This is the work deck of a printing machine, 40 a year. Solvent ink and thinners get spilt on it. Datum: middle of the front edge, x right, y back, mm.

Below are 40-wide slotted rails: across at y = 20 and 445, fore and aft at x = ±550, -90 and 185. The cage is 1,140 wide; the rear cross rail ends at y = 465.

On top:
- columns, 40 x 80, at x = ±550, y = 50 and 425; their brackets take M6 screws from above at x = ±500, y = 70 and 445
- four posts, M8 from below: x = -468 and -139, y = 200 and 327
- an upright plate, M6 from below: x = 237, y = 135, 255, 375; its foot, M5 from above: (312, 48)
- a cable chain, M4 from above: (-328, 444), (-342, 444)
- an earth screw, M4 from below: (100, 275)

Cable grommets: 44 hole at (-505, 399); 30 at (458, 67) and (-385, 403); 16 at (-35, 275).

Posts and plate share 1,390 N downwards; each column pulls up with at most 800 N.

Thinners rule out paint, so the deck is bare 304 stainless steel. It is a flat plate with 26 holes, and laser cutting makes the outline, 1,140 x 465, and all of them in one go.

Thickness follows from the threads. Brackets, foot and chain are screwed in from above, and some of these places lie over a rail, where no nut could be held. At 6 mm an M6 thread has one full diameter, so these holes are cut small and tapped, with no inserts.

The same 6 mm carries the printing force. No post's centre stands more than 62 from the edge of a rail, so the plate isn't loaded in mid-span.

Posts and upright plate get clearance holes of 9 and 6.6 for screws from below. Seven more 6.6 holes lie over the rails' slots and hold the deck down: two at each side, two at the front and one at the back.

CAD program (build123d, mm):

```python
"""Deck. Its underside lies at z = 0. Here y is 325 more than in the brief: the deck's front edge lies at y = 325."""

from build123d import *

RIGHT, BACK, UP = Vector(1, 0, 0), Vector(0, 1, 0), Vector(0, 0, 1)
SIDES = (-1, 1)
CLEAR = {3: 3.4, 4: 4.5, 5: 5.5, 6: 6.6, 8: 9, 10: 11}
BAR = 40
HALF = BAR / 2
WIDTH = 1140
INNER = WIDTH / 2 - BAR
POST_X = WIDTH / 2 - HALF
BAY, CABINET = 325, 790
COLUMN_YS = (375, 750)
DECK_T = 6
GUSSET_HOLE = 30
GUSSET_Y = 20
CHAIN_SCREWS = (8, 22)
PLATFORM_X = (-488, 226)
PLATFORM_POSTS = [(x, y) for x in (-468, -139) for y in (525, 652)]
INK_CHAIN_Y = 769
INK_CHAIN_FAST = -320
TAPE_AT = (PLATFORM_X[1], 420, 930)
TAPE_PLATE_T = 22
TAPE_PLATE_SCREWS, TAPE_FOOT, TAPE_FOOT_Y = (40, 160, 280), (76, 18, 12), -47  # the upright plate's screws, and its foot
DECK_SCREWS = [(a * POST_X, y) for a in SIDES for y in (450, 670)] + [(x, BAY + HALF) for x in (-330, 400)] + [(330, CABINET - HALF)]
LEFT_WAY, RIGHT_WAY, INK_WAY, TAPE_WAY = (-505, 724, 44), (458, 392, 30), (-385, 728, 30), (-35, 600, 16)  # cable holes in the deck, none over a live part
DECK_EARTH = (100, 600)


def pose(point, way=UP, across=None):
    """The place at a point whose z looks along way, and whose x lies along across."""
    way = Vector(way)
    return Plane(Vector(point), across or (BACK if abs(way.X) > 0.9 else RIGHT), way).location


def drill(points, way, d, depth):
    """Holes in the face that looks along way."""
    with Locations(*(pose(p, way) for p in points)):
        Cylinder(d / 2, depth, align=(Align.CENTER, Align.CENTER, Align.MAX), mode=Mode.SUBTRACT)


def about(middle, size):
    return middle - size / 2, middle + size / 2


def outline(points, plane=Plane.XY):
    """A sketch through corners (u, v), or (u, v, radius) where they are rounded."""
    with BuildSketch() as sketch:
        corners = [p[:2] for p in points]
        area = sum(a[0] * b[1] - a[1] * b[0] for a, b in zip(corners, corners[1:] + corners[:1]))
        Polygon(*(corners if area > 0 else corners[::-1]), align=None)
        for p in points:
            if len(p) > 2:
                fillet(sketch.vertices().sort_by_distance((p[0], p[1], 0))[0], p[2])
    return plane * sketch.sketch


def prism(points, axis, start, end, mode=Mode.ADD):
    """An outline drawn along X (points are y, z), Y (x, z) or Z (x, y)."""
    plane, way = {"X": (Plane.YZ.offset(start), RIGHT), "Y": (Plane.XZ.offset(-start), BACK), "Z": (Plane.XY.offset(start), UP)}[axis]
    extrude(outline(points, plane), end - start, dir=way, mode=mode)


def rectangle(u, v, radius=0):
    return [(a, b, radius) if radius else (a, b) for a, b in ((u[0], v[0]), (u[1], v[0]), (u[1], v[1]), (u[0], v[1]))]


def flat(points, thickness, holes=(), windows=()):
    """A piece cut from sheet, with round holes (x, y, d) and shaped windows."""
    with BuildPart() as sheet:
        prism(points, "Z", 0, thickness)
        for d in {h[2] for h in holes}:
            drill([(h[0], h[1], thickness) for h in holes if h[2] == d], UP, d, thickness)
        for window in windows:
            prism(window, "Z", 0, thickness, Mode.SUBTRACT)
    return sheet.part


def deck_threads():
    gussets = [(a * (INNER - GUSSET_HOLE), y + GUSSET_Y, 6) for a in SIDES for y in COLUMN_YS]
    return gussets + [(INK_CHAIN_FAST - x, INK_CHAIN_Y, 4) for x in CHAIN_SCREWS] + [(*tape_foot_screw(), 5), (*DECK_EARTH, 4)]


def tape_foot_screw():
    return TAPE_AT[0] + TAPE_PLATE_T + TAPE_FOOT[0] - 12, TAPE_AT[1] + TAPE_FOOT_Y


holes = [(*at, CLEAR[6]) for at in DECK_SCREWS] + [(*at, CLEAR[8]) for at in PLATFORM_POSTS] + [(TAPE_AT[0] + TAPE_PLATE_T / 2, TAPE_AT[1] + y, CLEAR[6]) for y in TAPE_PLATE_SCREWS]

result = flat(rectangle(about(0, WIDTH), (BAY, CABINET), 3), DECK_T, holes + deck_threads() + [LEFT_WAY, RIGHT_WAY, INK_WAY, TAPE_WAY])
```
